- Job: top of a motion platform's base; six legs stand on it, and the base breathes through it.
- Datum: centre, angles from +x, y to the rear.
- Drum: Ø256 seat, 8 mm deep, on a ledge with a Ø236 bore; six M3 screws from below on radius 122 mm, from 0° every 60°.
- Leg feet: Ø25, on radius 110 mm at −105°, −75°, 15°, 45°, 135° and 165°. Each has an M5 thread and a hole for a Ø3 × 8 dowel, 8 mm off centre toward 180° (first two), 300° (next two) or 60° (last two). They must not turn.
- Load: 120 N a leg, push or pull.
- Two 40 mm fans below, on radius 79 mm at −150° and −30°, screwed through to 50 mm square grilles above; holes on a 32 mm square.
- Six Ø3.2 cables pass near the fans, with 12 × 6 mm plugs; M3 cable grips screw on beneath.
- Wanted: 20 a year.

Six legs, two fans and six cables share one flat disc, so it is routed from 8 mm ABS sheet, which fills the drum's seat. At Ø255.6 it drops in with 0.2 mm of play a side.

Each leg foot sits in a pocket 1.5 mm deep, which takes side force off the M5 screw. A dowel pressed into a Ø2.95 hole stops it turning. The screw's head sinks 1 mm into the underside, and 5.5 mm of sheet stays clamped.

The grilles sit 2 mm deep in square pockets over Ø38 openings. Four slots of 36 × 10 mm let the cables through with their plugs on.

Air leaves by 33 slots, all 3 mm wide, in the room that is left: round the fans, at the rear and beside one grille.

Lid and grip screws go into inserts from below, in holes 6.5 mm deep, so none of them shows on top.

CAD program (CadQuery, mm):

```python
"""Lid."""

import math
import cadquery as cq

PAIRS = (-90, 30, 150)  # directions of the three pairs of base joints
PAIR_SPREAD = 15
FOOT_R = 110  # lower joint circle
LID_D, LID_T = 256, 8
SEAM = 0.2  # play a side of all that sits in a recess
LEAD_IN = 0.5  # chamfer at the mouth of a pocket or seat
LID_SCREW_R = 122
FAN_WAYS, FAN_R = (-150, -30), 79
FAN_PITCH = 32
FAN_BORE = 38
PAD_W = 50
PAD_SINK = 2
PAD_CORNER = 5
VENT_W, VENT_RADII, VENT_FROM, VENT_TO = 3, (109, 116), 1.8, 10.5
REAR_VENTS, REAR_VENT_Y, REAR_VENT_PITCH, REAR_VENT_L = 10, 40, 8, 34
SIDE_VENT_L, SIDE_VENT_R, SIDE_VENT_OFFS = 14, 92, (-47, -52.5, -58)  # beside the left pad
INNER_VENT_RADII, INNER_VENT_STARTS, INNER_VENT_ARC = (44, 50, 56), (127, 179), 26  # round the left fan, toward the middle; the right fan has their mirror image
CABLE_SLOT_L, CABLE_SLOT_W, CABLE_SLOT_R, CABLE_SLOT_SIDE, CABLE_SLOT_CORNER = 36, 10, 82, 38, 2
GRIP_OFF = 9.5
GRIP_HOLES = [(0, -9), (0, 9)]
FORK_D = 25
BREAK = 0.4
YOKE_SINK = 1.5
DOWEL_HOLE = 2.95
DOWEL_OFF = 8
DOWEL_SINK = 5
YOKE_GRIP = 5.5  # plate under the yoke's screw
M3_CLEAR = 3.4
M5_CLEAR = 5.5
M5_BORE = 10.5
INSERT_M3 = (4, 5, 6.5)
ON_BASE = (True, True, False)


def polar(radius, angle, centre=(0, 0)):
    return (centre[0] + radius * math.cos(math.radians(angle)), centre[1] + radius * math.sin(math.radians(angle)))


def ring(radius, count, start=0):
    return [polar(radius, start + 360 * k / count) for k in range(count)]


SIDES = [(pair, side) for pair in PAIRS for side in (-1, 1)]
FOOT_HOLES = [polar(FOOT_R, pair + side * PAIR_SPREAD) for pair, side in SIDES]
FOOT_DOWELS = [polar(DOWEL_OFF, pair - 90, hole) for (pair, side), hole in zip(SIDES, FOOT_HOLES)]
FAN_SEATS = [cq.Plane(origin=(*polar(FAN_R, way), 0), xDir=(*polar(1, way), 0), normal=(0, 0, 1)) for way in FAN_WAYS]
# in the frame of a fan seat, x pointing outward
FAN_HOLES = [(x * FAN_PITCH / 2, y * FAN_PITCH / 2) for x in (-1, 1) for y in (-1, 1)]
CABLE_SLOTS = [(CABLE_SLOT_R - FAN_R, side * CABLE_SLOT_SIDE) for side in (-1, 1)]
GRIP_SCREWS = [
    (CABLE_SLOT_R - FAN_R + side * (GRIP_OFF + x), side * (CABLE_SLOT_SIDE + y))
    for side in (-1, 1)
    for x, y in GRIP_HOLES
]
LID_SCREWS = ring(LID_SCREW_R, 6)


def drill(points, d, z0, z1):
    """Cylinders of diameter d from z0 up to z1, to be cut from a part or added to it."""
    return cq.Workplane("XY", origin=(0, 0, z0)).pushPoints(points).circle(d / 2).extrude(z1 - z0)


def lead_ins(points, d, z, size):
    """Cones that chamfer the mouths of holes in the face at z."""
    cone = cq.Solid.makeCone(d / 2, d / 2 + size, size)
    return cq.Workplane("XY", origin=(0, 0, z - size)).pushPoints(points).eachpoint(lambda loc: cone.moved(loc), True)


def arc_vent(centre, radius, start, arc):
    """Round-ended slot along an arc, as deep as the lid."""
    inner, outer = radius - VENT_W / 2, radius + VENT_W / 2
    middle, end = start + arc / 2, start + arc
    return (
        cq.Workplane("XY")
        .moveTo(*polar(inner, start, centre))
        .threePointArc(polar(inner, middle, centre), polar(inner, end, centre))
        .tangentArcPoint(polar(outer, end, centre), relative=False)
        .threePointArc(polar(outer, middle, centre), polar(outer, start, centre))
        .tangentArcPoint(polar(inner, start, centre), relative=False)
        .close()
        .extrude(LID_T)
    )


# routed from sheet, being wider than the printer
lid = cq.Workplane("XY").circle(LID_D / 2 - SEAM).extrude(LID_T)

for way in FAN_WAYS:
    for radius in VENT_RADII:
        for side in (-1, 1):
            lid = lid.cut(arc_vent((0, 0), radius, way + side * VENT_FROM, side * (VENT_TO - VENT_FROM)))

for way, hand in zip(FAN_WAYS, (1, -1)):
    for radius in INNER_VENT_RADII:
        for start in INNER_VENT_STARTS:
            lid = lid.cut(arc_vent(polar(FAN_R, way), radius, way + hand * start, hand * INNER_VENT_ARC))

rear_vents = (
    cq.Workplane("XY")
    .pushPoints([(0, REAR_VENT_Y + k * REAR_VENT_PITCH) for k in range(REAR_VENTS)])
    .slot2D(REAR_VENT_L, VENT_W)
    .extrude(LID_T)
)
side_vents = (
    cq.Workplane(FAN_SEATS[0])
    .pushPoints([(SIDE_VENT_R - FAN_R, off) for off in SIDE_VENT_OFFS])
    .slot2D(SIDE_VENT_L, VENT_W)
    .extrude(LID_T)
)
lid = lid.cut(rear_vents).cut(side_vents)

for seat in FAN_SEATS:
    bore = cq.Workplane(seat).circle(FAN_BORE / 2).extrude(LID_T)
    screws = cq.Workplane(seat).pushPoints(FAN_HOLES).circle(M3_CLEAR / 2).extrude(LID_T)
    cable_slots = (
        cq.Workplane(seat)
        .pushPoints(CABLE_SLOTS)
        .box(CABLE_SLOT_L, CABLE_SLOT_W, LID_T, centered=ON_BASE)
        .edges("|Z")
        .fillet(CABLE_SLOT_CORNER)
    )
    pad = (
        cq.Workplane(seat)
        .workplane(offset=LID_T - PAD_SINK)
        .box(PAD_W + 2 * SEAM, PAD_W + 2 * SEAM, PAD_SINK, centered=ON_BASE)
        .edges("|Z")
        .fillet(PAD_CORNER + SEAM)
    )
    grip_screws = cq.Workplane(seat).pushPoints(GRIP_SCREWS).circle(INSERT_M3[0] / 2).extrude(INSERT_M3[2])
    lid = lid.cut(bore).cut(screws).cut(cable_slots).cut(pad).cut(grip_screws)

lid = (
    lid.cut(drill(FOOT_HOLES, FORK_D + 2 * SEAM, LID_T - YOKE_SINK, LID_T))
    .cut(drill(FOOT_HOLES, M5_CLEAR, 0, LID_T))
    .cut(drill(FOOT_HOLES, M5_BORE, 0, LID_T - YOKE_SINK - YOKE_GRIP))
    .cut(drill(FOOT_DOWELS, DOWEL_HOLE, LID_T - YOKE_SINK - DOWEL_SINK, LID_T))
    .cut(lead_ins(FOOT_HOLES, FORK_D + 2 * SEAM, LID_T, LEAD_IN))
    .cut(lead_ins(FOOT_DOWELS, DOWEL_HOLE, LID_T - YOKE_SINK, BREAK))
    .cut(drill(LID_SCREWS, INSERT_M3[0], 0, INSERT_M3[2]))
)

result = lid
```
